Please design the rotating hub that carries a pair of road wheels on a tracked carrier; 2,400 a year.

All positions are from the hub's middle and the same at both ends:
- Plastic wheel, bore 55 mm, 24 mm wide, inner face at 40 mm. It is pressed on and kept there by a DIN 471 circlip, 55 x 2.
- Ball bearing 6204 (20 x 47 x 14), from 47 to 61 mm. Its inner ring stands against a shoulder on the fixed axle, and that shoulder alone must set its position.
- Shaft seal 28 x 47 x 7, from 62 to 69 mm.

The axle is 25 mm across between the bearings. One hub may see 3.1 kN radially and 1.4 kN sideways through one wheel. It runs in mud and water and can warm to 60 °C; the outer rings turn with the hub and mustn't creep.

The hub is a tube with two identical ends, so I turn it from 6061-T6 tube, one end per set-up, and anodise it with the fits masked.

The middle is 60 mm across, and its ends at 40 mm are the shoulders for the wheels. The wheel seats are 55.2 mm, 0.2 mm over the wheels' bore. A circlip groove starts at 64 mm, right at the wheel's outer face, and a collar of 2.85 mm, chamfered at its end, remains outside it.

Bearing and seal share one bore of 46.965 mm. Aluminium grows more than the steel ring: 47 x 11e-6 x 40 K = 0.021 mm between 20 and 60 °C. Of the 0.035 mm of interference, 0.014 mm therefore remains at 60 °C. That holds for a full-size ring in the bore as drawn. The bore's P7 limits are 46.958 and 46.983 mm, and the ring may be 0.011 mm under 47 mm: the loosest pair has 0.006 mm of interference at 20 °C and is 0.015 mm loose at 60 °C. The press fit alone therefore doesn't rule out creep. So the outer rings are also bonded into the degreased bore with a bearing retaining compound, kept clear of the seals, and are pressed home before it cures. The bore's floor is at 46.8 mm, 0.2 mm behind the bearing, so that the axle's shoulder sets its position. Beyond it a 42 mm bore clears the axle. The thinnest wall, under the groove, is 2.5 mm.

CAD program (CadQuery, mm):

```python
"""Road wheel hub. The outer rings are pressed in until the inner rings meet the axle's shoulders; the hub's own stand 0.2 back."""

import cadquery as cq

DISC_U = 40
DISC_W = 24
ROAD = dict(boss=DISC_U, seat=55, bearing=(20, 47, 14))  # bearing 6204
HUB_END = 5
CLIP_GROOVE = (3, 2.15)
CLIP_U = DISC_U + DISC_W
SEAL_SLEEVE_U = 61
BEARING_GRIP = 0.035  # P7 seats; the loosest come free when the aluminium hub is warm, so retaining compound holds the turning outer rings too


def turned(profile):
    """A profile of (diameter, z) revolved about z."""
    return cq.Workplane("XZ").polyline([(d / 2, z) for d, z in profile]).close().revolve(360, (0, 0, 0), (0, 1, 0))


def symmetric(half):
    """A turned profile that is the same at both ends."""
    return [*half, *[(d, -z) for d, z in half[::-1]]]


def bearing_u(wheel):
    return SEAL_SLEEVE_U - wheel["bearing"][2]


wheel = ROAD

outside, floor = wheel["bearing"][1], bearing_u(wheel) - 0.2
seat, bore = wheel["seat"] + 0.2, outside - BEARING_GRIP
root, groove, end = wheel["seat"] - CLIP_GROOVE[0], CLIP_U + CLIP_GROOVE[1], CLIP_U + HUB_END
hub = turned(symmetric([(wheel["seat"] + 5, wheel["boss"]), (seat, wheel["boss"]), (seat, CLIP_U), (root, CLIP_U), (root, groove), (seat, groove),
                        (seat, end - 0.8), (seat - 1.6, end), (bore + 1.6, end), (bore, end - 0.8), (bore, floor), (outside - 5, floor)]))

result = hub
```
